Two covers close the sides of a robot's forearm over its belt drives, and one shape must fit both. Measured from the wrist axis, the forearm's side runs from 43 mm ahead, where it is rounded to 43 mm radius, to 243 mm behind, where it is 95 mm high. Six M3 threads stand at 13 mm ahead, 88 behind and 228 behind, at heights of ±35.7, ±43 and ±40 mm. Heights above the cover's rim, which the squeezed gasket holds 1.2 mm off the forearm: belt and pulleys 13.3 mm, from 16 mm ahead of the wrist axis to 175 mm behind it; six screw heads on a 70 mm circle about that axis, 4.8 mm; the rim of the bearing cap that they hold, 76 mm across, 1.8 mm, with an 18 mm notch round each of the two front threads. The cover may stand out 27 mm at most. It has to seal to IP65 on a soft gasket and survive knocks. That makes 600 a year.

What lies under the cover sets its height. Pulleys reach 13.3 mm, so the room inside is 15.9 mm high; a roof of 3.5 mm brings the cover to 19.4 mm. On its gasket it stands out 20.6 mm, well inside the 27 allowed.

I sand cast it in A356, which stands knocks better than thin sheet and takes a domed shape. The sides lean in as they rise, so the pattern draws freely, and the rear slopes down further so that less catches on fixtures. Making the shape symmetrical about the forearm's middle line lets one pattern serve both sides.

The rim is milled for the gasket. Six bosses, 13 mm wide, carry the screws, whose heads sit 6 mm above the rim in open scallops.

Round the wrist the raw wall would come within about 1 mm of the screw heads. Three curved reliefs, 10 mm wide and 7 mm deep on a 34.5 mm radius, are milled there.

The model, in build123d:

```python
"""Forearm cover. X runs ahead, with the wrist axis at x = 465; the milled rim lies on z = 0 and the dome rises along +Z."""

import math
from collections import namedtuple
from functools import cache
from build123d import *

FOREARM = 465  # from the elbow's axis, at x = 0, to the wrist axis
FLAT = Plane.XY
STOCK = 3  # machining stock on castings
DRAFT = math.tan(math.radians(1.2))
LEAD = 0.5  # lead-in chamfer
PITCH = {3: 0.5, 4: 0.7, 5: 0.8, 6: 1, 8: 1.25}
CLEAR = {3: 3.4, 4: 4.5, 5: 5.5, 6: 6.6, 8: 9}
UP = (Align.CENTER, Align.CENTER, Align.MIN)
Holes = namedtuple("Holes", "plane points d mouth end")
Taps = namedtuple("Taps", "plane points size mouth end")
Bore = namedtuple("Bore", "plane mouth steps")  # steps: (diameter, floor), with a third word for a seat that has a lead-in
Notch = namedtuple("Notch", "plane start end mouth floor")  # the cutter's centre runs from start to end
NOTCH = 4


def polar(r, angle, x=0, y=0):
    return x + r * math.cos(math.radians(angle)), y + r * math.sin(math.radians(angle))


def mirrored(half):
    """The upper half of an outline, from right to left, and its image below."""
    return half + [(x, -y, *rest) for x, y, *rest in half[::-1] if y]


OCTAGON_HIGH = 48
COVER_BACK = 222
WRIST_R = 43
FORE_COVER_SCREWS = [(x, y, math.copysign(out, y)) for x, y, out in mirrored([(*polar(38, 70, FOREARM), 70), (377, 43, 90), (237, 40, 120)])]
FORE_CROWN = [(0, 0, 0), (4, 0.4, 3.5), (8, 1.5, 10), (12, 4, 21), (15.3, 8.5, 32), (17.7, 15.5, 40), (19, 24, 44), (19.4, 33, 46)]  # height, inset, more inset at the back
FORE_HOLLOW = [(0, 3.6, 1), (3.5, 4, 11), (7, 5, 21), (10, 7, 30), (12.4, 10.5, 37), (14.3, 16.5, 42), (15.5, 24.5, 45), (15.9, 33, 46)]
FORE_SCALLOP = (8, 6)
RELIEF_R, RELIEF_WIDE, RELIEF_DEEP = 34.5, 10, 7  # milled in the forearm cover, over the wrist's bearing cap and its screw heads
RELIEF_ARCS = [(-125, -88), (-52, 52), (88, 125)]


def outline(circles, inset=0, z=0, plane=FLAT):
    """The face inside a band that runs anticlockwise round the circles (x, y, r)."""
    turns = [math.degrees(math.atan2(b[1] - a[1], b[0] - a[0]) - math.acos((a[2] - b[2]) / math.dist(a[:2], b[:2]))) for a, b in zip(circles, circles[1:] + circles[:1])]
    arcs = []
    for (x, y, r), first, last in zip(circles, turns[-1:] + turns, turns):
        sweep = (last - first) % 360 if r > 0 else -((first - last) % 360)
        arcs.append([plane.from_local_coords((*polar(r - inset, first + sweep * part, x, y), z)) for part in (0, 0.5, 1)])
    edges = []
    for arc, following in zip(arcs, arcs[1:] + arcs[:1]):
        edges += [Edge.make_three_point_arc(*arc), Edge.make_line(arc[2], following[0])]
    return Face(Wire(edges))


def lofted(faces, ruled=True):
    return Solid.make_loft([face.outer_wire() for face in faces], ruled)


def prism(circles, z0, z1, inset=0, draft=0, plane=FLAT):
    """The outline drawn from z0 to z1; with draft it narrows on the way."""
    return lofted([outline(circles, inset, z0, plane), outline(circles, inset + draft * abs(z1 - z0), z1, plane)])


def turned(points, plane=FLAT, radii=()):
    """A solid of revolution about the plane's normal, through (diameter, z)."""
    section = Face(Wire.make_polygon([plane.from_local_coords((d / 2, 0, z)) for d, z in points]))
    for (d, z), radius in dict(radii).items():
        section = section.fillet_2d(radius, section.vertices().sort_by_distance(plane.from_local_coords((d / 2, 0, z)))[:1])
    return Solid.revolve(section, 360, Axis(plane.origin, plane.z_dir))


def rod(plane, *points):
    """A solid of revolution that is closed at both ends."""
    return turned([(0, points[0][1]), *points, (0, points[-1][1])], plane)


def disc(d, z0, z1, plane=FLAT, points=((0, 0),), mode=Mode.ADD):
    """Adds or cuts a cylinder at each point."""
    with Locations(plane), Locations(*[(x, y, min(z0, z1)) for x, y in points]):
        Cylinder(d / 2, abs(z1 - z0), align=UP, mode=mode)


def bosses(d, root, tip, points, plane=FLAT):
    """Cast bosses with draft, d across at the tip."""
    return [rod(plane.shift_origin(plane.from_local_coords(p)), (d + 4 * DRAFT * abs(tip - root), root), (d, tip)) for p in points]


def cut(*features):
    """Machines holes, threads, notches and stepped bores into the piece that is being built."""
    for f in features:
        if isinstance(f, Bore):
            way, top, points = math.copysign(1, f.steps[0][1] - f.mouth), f.mouth, []
            for d, floor, *seat in f.steps:
                points += [(d + 2 * LEAD, top), (d, top + way * LEAD), (d, floor)] if seat else [(d, top), (d, floor)]
                top = floor
            add(rod(f.plane, *points), mode=Mode.SUBTRACT)
        elif isinstance(f, Notch):
            add(prism([(*f.start, NOTCH / 2), (*f.end, NOTCH / 2)], f.mouth, f.floor, plane=f.plane), mode=Mode.SUBTRACT)
        elif isinstance(f, Taps):
            disc(f.size, f.mouth, f.end, f.plane, f.points, Mode.SUBTRACT)
            disc(f.size - PITCH[f.size], f.mouth, f.end + math.copysign(3 * PITCH[f.size], f.end - f.mouth), f.plane, f.points, Mode.SUBTRACT)
        else:
            disc(f.d, f.mouth, f.end, f.plane, f.points, Mode.SUBTRACT)


def faced(plane, low, high):
    """Faces the piece that is being built to size; None leaves a side as cast."""
    for z, keep in ((low, Keep.TOP), (high, Keep.BOTTOM)):
        if z is not None:
            split(bisect_by=plane.offset(z), keep=keep)


def arc_slot(r, wide, first, last, z0, z1, x=0):
    """Cuts a curved slot about (x, 0), between two angles."""
    with BuildSketch(FLAT.offset(z0)) as section:
        SlotArc(Edge.make_three_point_arc(*[polar(r, a, x) for a in (first, (first + last) / 2, last)]), wide)
    extrude(section.sketch, amount=z1 - z0, dir=(0, 0, 1), mode=Mode.SUBTRACT)


def scallops(screws, wide, seat, top):
    """Cuts the open seats of a cover's screws."""
    for x, y, angle in screws:
        add(prism([(x, y, wide / 2), (*polar(14, angle, x, y), wide / 2)], seat, top), mode=Mode.SUBTRACT)


def cover_shell(section, crown, hollow, screws, boss):
    """The outside and the room of a crowned shell on Z = 0, with a boss for each screw and stock under its rim."""
    def through(rows):
        return lofted([section(-STOCK, rows[0][1] - 0.15, *rows[0][2:]), *[section(*row) for row in rows[1:]]], ruled=False)

    with BuildPart() as room:
        add(through(hollow))
        add(bosses(boss, crown[-1][0], -STOCK - 1, [s[:2] for s in screws]), mode=Mode.SUBTRACT)
    return through(crown), room.part


def cover(skin, room, screws, scallop, size):
    with BuildPart() as part:
        add(skin)
        add(room, mode=Mode.SUBTRACT)
        faced(FLAT, 0, None)
        scallops(screws, *scallop, 40)
        cut(Holes(FLAT, [s[:2] for s in screws], CLEAR[size], scallop[1], 0))
    return part.part


def fore_outline(inset=0, ramp=0, back=COVER_BACK):
    """The forearm cover's outline; ramp moves its back edge forward."""
    corner = 11 - inset / 4
    return mirrored([(FOREARM, 0, WRIST_R - inset), (365, OCTAGON_HIGH - 800, 800 - inset), (back + inset + ramp + corner, OCTAGON_HIGH - 0.5 - inset - corner, corner)])


@cache
def fore_cover_shell():
    return cover_shell(lambda z, inset, ramp: outline(fore_outline(inset, ramp), z=z), FORE_CROWN, FORE_HOLLOW, FORE_COVER_SCREWS, 13)


@cache
def make_forearm_cover():
    with BuildPart() as part:
        add(cover(*fore_cover_shell(), FORE_COVER_SCREWS, FORE_SCALLOP, 3))
        for first, last in RELIEF_ARCS:
            arc_slot(RELIEF_R, RELIEF_WIDE, first, last, 0, RELIEF_DEEP, FOREARM)
    return part.part


result = make_forearm_cover()
```
